- Right wall of a cabinet's welded hood, 900 deep.
- Datum: front face and deck; sizes are back and up from these.
- Front pillar: wraps 14 mm round the corner. Roof underside: 808.5 up, with a 50 mm bevel at the front. The 1.5 mm rear skin needs a face to be welded to.
- Frame rail below: 40 wide, M6 threads at 130, 310, 590 and 770 back, 21.5 in from the outer face.
- A motor, 465 to 525 back and 2 to 62 mm above the deck, is drawn out sideways to 9 mm from the outer face.
- Lift-off panel: 776 x 681, centred 450 back and 397.5 up. Rim 14 deep on 2 mm of squeezed tape, 9 wide; two 4 mm pins below, 620 apart; latch bolts 14 wide at mid-height, bearing 16 behind the face.
- A mouse lead enters 32 back, 225 up, in a grommet for a 20 mm hole.
- 150 a year.

The panel takes most of this wall, so what remains is a frame some 45 to 70 mm wide, and its folds must stiffen it. I use 1.5 mm DC01, laser-cut, folded and welded to its neighbours.

The opening is 780 x 685, 2 mm larger than the panel all round. Top and bottom fold in 16 mm and return 12 mm as rebates for the tape. The sides fold in 20 mm and are notched for the latch bolts. Pins enter 4.8 mm holes in the lower rebate; the upper one has the same pair, unused here.

At the deck a 38 mm flange lies over the rail. It is left open from 445 to 545, because the motor would otherwise pass only 0.5 mm above it on its way out. Its bolt holes are 9 mm for M6, to absorb the weldment's scatter under large washers.

The lower rebate is cut away over the same length, 445 to 545 back, all but the first 7 mm of its depth. Its underside is 53.5 above the deck and the motor's top 62, so a whole rebate would stop the motor 17.5 from the outer face, 8.5 mm short of where it must come. The 7 mm ledge leaves it 2 mm of room. The panel must be off for this, as its own rim is 14 deep. The ledge is the only fold left in the wall there, between the bolts at 310 and 590. I ask the designer of the tape to leave it out over these 100 mm, where nothing backs it.

The rear edge turns in 25 mm, one sheet's thickness short of the back, so the rear skin lands flush.

The part in CadQuery (millimetres):

```python
"""Hood right."""

import cadquery as cq

WIDTH, DEPTH = 800, 900
HALF = WIDTH / 2
DECK = 680
TOP = 1490
BEVEL = 50  # the hood's top front edge
SKIN = 1.5  # sheet of the skins; every bend has its sheet's thickness as inside radius
TUBE = 40
LEG_X = HALF - SKIN - TUBE / 2
HOOD_BOLTS = (-320, -140, 140, 320)
HOOD_HOLE = 9
LIP = 12  # rebate behind doors and panels
RIM = 16
PANEL_PIN = (4, 8, 6)
PANEL_PIN_IN = 80
PANEL_PIN_Z = -(RIM + SKIN) / 2
HIGH_PANEL = ((60, 840), (735, 1420))
LATCH_BOLT = (14, 4)
MOUSE_PORT = (32, 905)  # in the right wall
X_Y = 495
LOOSE = {4: 4.8, 5: 5.8, 6: 7}  # where a piece is aligned before it is tightened


def both(size, at=0):
    return (at - size / 2, at + size / 2)


def slab(x, y, z):
    size = (x[1] - x[0], y[1] - y[0], z[1] - z[0])
    return cq.Workplane(origin=(x[0], y[0], z[0])).box(*size, centered=False)


def holes_y(span, d, at):
    """Drills along y at points (x, z)."""
    return cq.Workplane("XZ", origin=(0, span[0], 0)).pushPoints(at).circle(d / 2).extrude(span[0] - span[1])


def edge_plane(a, b):
    """Section across the edge a-b: x points into the sheet, y out of its face."""
    along = cq.Vector(*b) - cq.Vector(*a)
    return cq.Plane(origin=(*a, 0), xDir=cq.Vector(0, 0, 1).cross(along), normal=along), along.Length


def fold(a, b, depth, reach, lip=0, t=SKIN):
    """Sheet bent inward along the edge a-b; a lip returns as a rebate."""
    plane, length = edge_plane(a, b)
    section = (
        cq.Workplane(plane)
        .moveTo(reach, 0)
        .lineTo(2 * t, 0)
        .tangentArcPoint((0, -2 * t), relative=False)
    )
    if lip:
        section = (
            section.lineTo(0, t - depth)
            .tangentArcPoint((-t, -depth), relative=False)
            .lineTo(-lip, -depth)
            .lineTo(-lip, -depth - t)
            .lineTo(-t, -depth - t)
            .tangentArcPoint((t, t - depth), relative=False)
        )
    else:
        section = section.lineTo(0, -depth).lineTo(t, -depth)
    return (
        section.lineTo(t, -2 * t)
        .tangentArcPoint((2 * t, -t), relative=False)
        .lineTo(reach, -t)
        .close()
        .extrude(length)
    )


def flange(wall, a, b, depth, lip=0, t=SKIN):
    """Folds the edge a-b of a face inward, with a relief at each end. Seen from outside the sheet lies left of a-b; a lip returns as a rebate."""
    plane, length = edge_plane(a, b)
    reach = 3 * t
    notch = cq.Workplane(plane).workplane(offset=-t).center(reach / 2, -t / 2).rect(reach, t).extrude(length + 2 * t)
    return wall.cut(notch).union(fold(a, b, depth, reach, lip))


def opening(wall, u, v):
    """An opening for a lift-off panel: flanged all round, with a rebate above and below. Both rebates have holes for its pins; only the lower pair is used here."""
    wall = wall.cut(slab(u, v, (-SKIN, 0)))
    for a, b in (((u[1] - 4, v[0]), (u[0] + 4, v[0])), ((u[0] + 4, v[1]), (u[1] - 4, v[1]))):
        wall = flange(wall, a, b, RIM, LIP)
    for a, b in (((u[0], v[0] + 30), (u[0], v[1] - 30)), ((u[1], v[1] - 30), (u[1], v[0] + 30))):
        wall = flange(wall, a, b, RIM + LATCH_BOLT[1])
    wall = wall.cut(slab((u[0] - SKIN, u[1] + SKIN), both(LATCH_BOLT[0] + 1, sum(v) / 2), (-RIM - LATCH_BOLT[1], -RIM)))  # the latches' bolts lie in these notches
    pins = [(x, PANEL_PIN_Z) for x in (u[0] + PANEL_PIN_IN, u[1] - PANEL_PIN_IN)]
    return wall.cut(holes_y((v[0] - SKIN, v[1] + SKIN), LOOSE[PANEL_PIN[0]], pins))


CREASE = TOP - BEVEL
HOOD_FLANGE, PILLAR_LEG = 38, 14


def hood_wall():
    """The right wall; x is the depth from the front, y the height from the floor, with the deck at 680, and z = 0 the outer face."""
    wall = (
        cq.Workplane()
        .polyline([(PILLAR_LEG, DECK), (DEPTH - 10, DECK), (DEPTH - 10, TOP - SKIN), (BEVEL + 1, TOP - SKIN), (PILLAR_LEG, CREASE + PILLAR_LEG - 2.5)])
        .close()
        .extrude(-SKIN)
    )
    wall = wall.union(fold((DEPTH - SKIN, DECK), (DEPTH - SKIN, TOP - SKIN), 25, 10 - SKIN))
    for a, b in ((70, X_Y - 50), (X_Y + 50, DEPTH - 30)):  # the gap passes the X motor
        wall = flange(wall, (a, DECK), (b, DECK), HOOD_FLANGE)
    wall = opening(wall, *HIGH_PANEL)
    return wall.cut(holes_y((DECK, DECK + SKIN), HOOD_HOLE, [(DEPTH / 2 + y, LEG_X - HALF) for y in HOOD_BOLTS]))


wall = hood_wall()
wall = wall.cut(cq.Workplane().center(*MOUSE_PORT).circle(20 / 2).extrude(-SKIN))
wall = wall.cut(slab(both(100, X_Y), both(30, HIGH_PANEL[1][0]), (-2 * RIM, -7)))  # the lower rebate keeps 7 of its depth here, as the X motor is drawn out to 9 from the outer face

result = wall
```
